The top cover of a spraying drone's nose keeps rain and spray off the flight computer and carries a 0.8 kg scanning radar and two satellite antennas, out in the sun all season; 200 are needed a year. Take as datum the centre line at the rim, under the radar's axis: the lower cover's edge has corners 100 mm out and 227 ahead, and 228 out and 107 ahead, and ends 237 out and 25.5 ahead. From there the hood's rim runs on in line to corners 253 out and 125 behind, 3 mm above the top of the flight computer's deck. Support posts meet the inside at screw points 101 mm out, 106 ahead and 89 up, and 226 out, 67 behind and 35 up, on both sides. The radar's base is 128 mm wide with M5 threads 36 mm to either side of its lead; the antennas, 48 mm wide on M12 studs, go 195 mm out and 10 behind, and leads inside rise to 75 mm.

At 200 a year an injection tool of this size would not pay, so I vacuum-form it. ASA keeps its colour and toughness in sunlight. A 2.9 mm sheet draws down to a wall of about 2 mm.

Forming wants leaning sides and soft corners. The hood is therefore made of flat facets, all its sides leaning inward, with outer edges rounded to 10 mm and hollow corners to 6 mm. The facets also give each support post a flat place to meet. A raised crown clears the leads and stiffens the middle under the radar.

The instruments need level seats, so three round pads rise from the facets: one of 68 mm radius for the radar, 123 mm above the rim, and two of 29 mm for the antennas. Their sides flare outward as they go down, so they leave the mould.

The rim is trimmed in one flat plane. Then come the holes: four of 4 mm for the posts, 20 mm for the radar's lead, 5.5 mm for its screws and 12.5 mm for the studs.

The model, in FreeCAD:

```python
"""Hood. z is up and ahead is -y; the brief's datum, at the rim under the radar's axis, lies at (0, -385, 990)."""

import FreeCAD as App
import Part
from FreeCAD import Vector
from math import sin, tan

X, Y, Z = Vector(1, 0, 0), Vector(0, 1, 0), Vector(0, 0, 1)
BOTH = (1, -1)
split_z = 990
shell_wall = 2
shell_fillet = 6
brow, cheek = (100, -612, split_z), (228, -492, split_z)
radar_y, radar_z, antenna_x, antenna_y, antenna_z = -385, 1113, 195, -375, 1071


def facets(inside, *triples):
    """Outward planes (point, normal) through triples of corners, each with its mirror image; two corners give a facet that runs straight across."""
    planes = []
    for corners in triples:
        across = len(corners) == 2
        for side in (1,) if across else BOTH:
            a, b, *c = [Vector(side * p[0], p[1], p[2]) for p in corners]
            normal = (b - a).cross(X if across else c[0] - a)
            normal.normalize()
            if normal.dot(a - Vector(*inside)) < 0:
                normal = normal * -1
            planes.append((a, normal))
    return planes


def offset_shape(shape, amount):
    """The solid grown or shrunk by amount, with round joins."""
    return shape.Solids[0].makeOffsetShape(amount, 0.0001, True, False, 0, 0, False)


def faceted(planes, radius, wall=0):
    """The body within planes, its edges rounded to radius; with wall, the room inside it."""
    core = Part.makeBox(3000, 3000, 3000, Vector(-1500, -1500, -1000))
    for point, normal in planes:
        outside = Part.makeBox(8000, 8000, 4000, Vector(-4000, -4000, 0))
        place = App.Placement(point - normal * radius, App.Rotation(Z, normal))
        core = core.cut(outside.transformed(place.toMatrix()))
    return offset_shape(core, radius - wall)


def on_facet(facet, through, along):
    """Where the line through a point meets the facet."""
    point, normal = facet
    return through + along * ((point - through).dot(normal) / along.dot(normal))


shoulder = (253, -260, split_z)
crest = (97, -552, 1038)
hood_facets = facets((0, -430, 1000), (brow, crest), (cheek, shoulder, (203, -470, 1042)), (brow, cheek, crest), (shoulder, (0, -274, 1046)),
                     ((0, 0, 1046), (0, 1, 1046)), ((0, 0, 960), (0, 1, 960)))
crown_facets = facets((0, -400, 1070), ((0, -540, 1044), (0, -486, 1108)), ((100, -540, 1044), (172, -468, 1044), (121, -438, 1108)),
                      ((172, 0, 1044), (121, 0, 1108), (121, 1, 1108)),
                      ((0, -284, 1044), (0, -305, 1108)), ((0, 0, 1108), (0, 1, 1108)), ((0, 0, 1025), (0, 1, 1025)))


def boss(x, y, z, r):
    """A tapered boss with a rounded rim, shell_fillet oversize."""
    rim = 4 + shell_fillet
    bottom, top = Vector(x, y, z - 70), Vector(x, y, z + shell_fillet)
    foot = bottom + X * (r + 8 + shell_fillet)
    corner = top + X * (r + shell_fillet)
    down, inward = foot - corner, Vector(-1, 0, 0)
    down.normalize()
    half = down.getAngle(inward) / 2
    middle = down + inward
    middle.normalize()
    start = corner + down * (rim / tan(half))
    end = corner + inward * (rim / tan(half))
    arc = Part.Arc(start, corner + middle * (rim / sin(half) - rim), end)
    profile = Part.Wire([Part.makeLine(bottom, foot), Part.makeLine(foot, start), arc.toShape(),
                         Part.makeLine(end, top), Part.makeLine(top, bottom)])
    solid = Part.Face(profile).revolve(bottom, Z, 360)
    # the seam lies on the side toward the crown
    return solid.rotated(bottom, Z, 180) if x > 0 else solid


def hood_body(wall=0):
    body = faceted(hood_facets, 10, -shell_fillet).fuse(faceted(crown_facets, 10, -shell_fillet))
    for x, y, z, r in ((0, radar_y, radar_z, 68), (antenna_x, antenna_y, antenna_z, 29), (-antenna_x, antenna_y, antenna_z, 29)):
        body = body.fuse(boss(x, y, z, r))
    return offset_shape(body.removeSplitter(), -shell_fillet - wall)


# Holes: at, along, diameter, depth
hood_holes = []
for k, s in enumerate(BOTH):
    # Crown post
    facet = crown_facets[1 + k]
    hood_holes.append((on_facet(facet, Vector(s * 102, 0, 1080), Y), facet[1] * -1, 4, shell_wall + 1))
    # Shoulder post
    facet = hood_facets[1 + k]
    hood_holes.append((on_facet(facet, Vector(0, -318, 1026), X), facet[1] * -1, 4, shell_wall + 1))
    hood_holes.append((Vector(s * antenna_x, antenna_y, antenna_z), Z * -1, 12.5, 3))
for x, d in ((0, 20), (-36, 5.5), (36, 5.5)):
    hood_holes.append((Vector(x, radar_y, radar_z), Z * -1, d, shell_wall + 1))

skin, room = hood_body(), hood_body(shell_wall)
hood = skin.cut(room)
hood = hood.cut(Part.makeBox(1000, 1000, 100, Vector(-500, -900, split_z - 100)))
for at, along, d, depth in hood_holes:
    hood = hood.cut(Part.makeCylinder(d / 2, depth, at, along))

result = hood
Part.show(result)
```
